A suction cup picks paper tags from a stack. It sits on a small holder that hangs below a moving clamp. This part connects the two and also brings the vacuum down. Heights are measured from the holder's top face.

- Holder: round bar, 14 mm, lying across the stem; its top face is the crest of the round. From there a reamed 6 mm hole, 9.5 mm deep; the 4.2 mm passage to the cup opens into its side, centred 7 mm down. The joint must be airtight and permanent.
- Clamp: 8 mm bore, from 31 to 47 mm up.
- For other tag sizes the cup must move 20 mm up or down in the clamp.
- Top: a hose elbow with an M5 male thread 4 mm long, above the clamp at every setting.
- Vacuum 0.7 bar; the elbow's own bore is 2.5 mm.
- The cup pulls sideways with 6 N, 7 mm below the holder's top face.
- 200 a year; should be light, since it swings.

A tube does both jobs, carrying the cup and the vacuum, so no second hose has to follow the cup. I take precision tube in 304 stainless, 8 mm outside and 4 mm inside. The bore is wider than the elbow's 2.5 mm, so the stem doesn't throttle the suction.

The lower end is turned down to a spigot 6.03 mm wide and 5 mm long. Pressed into the 6 mm hole, it holds and seals without glue, and its shoulder sets the depth.

The 8 mm part is 74 mm long and plain throughout, so it can slide in the clamp. With the cup 20 mm lower, the top still stands 7 mm above the clamp. The top has an M5 thread, 6 mm deep, for the elbow.

The cup's pull bends the tube most at the clamp, with the cup at its lowest: 6 N × 58 mm on 47 mm³ is 7 MPa.

The model, in CadQuery:

```python
"""Cup stem. A tube: the vacuum comes down it.

z = 0 is the spigot's lower end, 5 mm below the holder's top face.
CUP_W (the cup's axis) and STEM_TOP are heights from a level 40 mm below that face.
"""

import cadquery as cq

PITCH = {2.5: 0.45, 3: 0.5, 4: 0.7, 5: 0.8, 6: 1, 8: 1.25, 10: 1.5, 12: 1.75}  # ISO coarse threads
SPIGOT_PRESS = 0.03
STEM_D = 8
SPIGOT = (6, 5)
CUP_W = 33
HOLDER_D = 14
STEM_TOP = 114

STEM_Z = CUP_W + HOLDER_D / 2 - SPIGOT[1]

length = STEM_TOP - STEM_Z
stem = (
    cq.Workplane("XY")
    .circle((SPIGOT[0] + SPIGOT_PRESS) / 2)
    .extrude(SPIGOT[1])
    .faces(">Z")
    .workplane()
    .circle(STEM_D / 2)
    .extrude(length - SPIGOT[1])
    .faces("<Z or >Z")
    .edges()
    .chamfer(0.3)
)
stem = stem.faces(">Z").workplane().hole(4)
stem = stem.faces(">Z").workplane().hole(5 - PITCH[5], 9)
stem = stem.faces(">Z").workplane().hole(5, 6)

result = stem
```
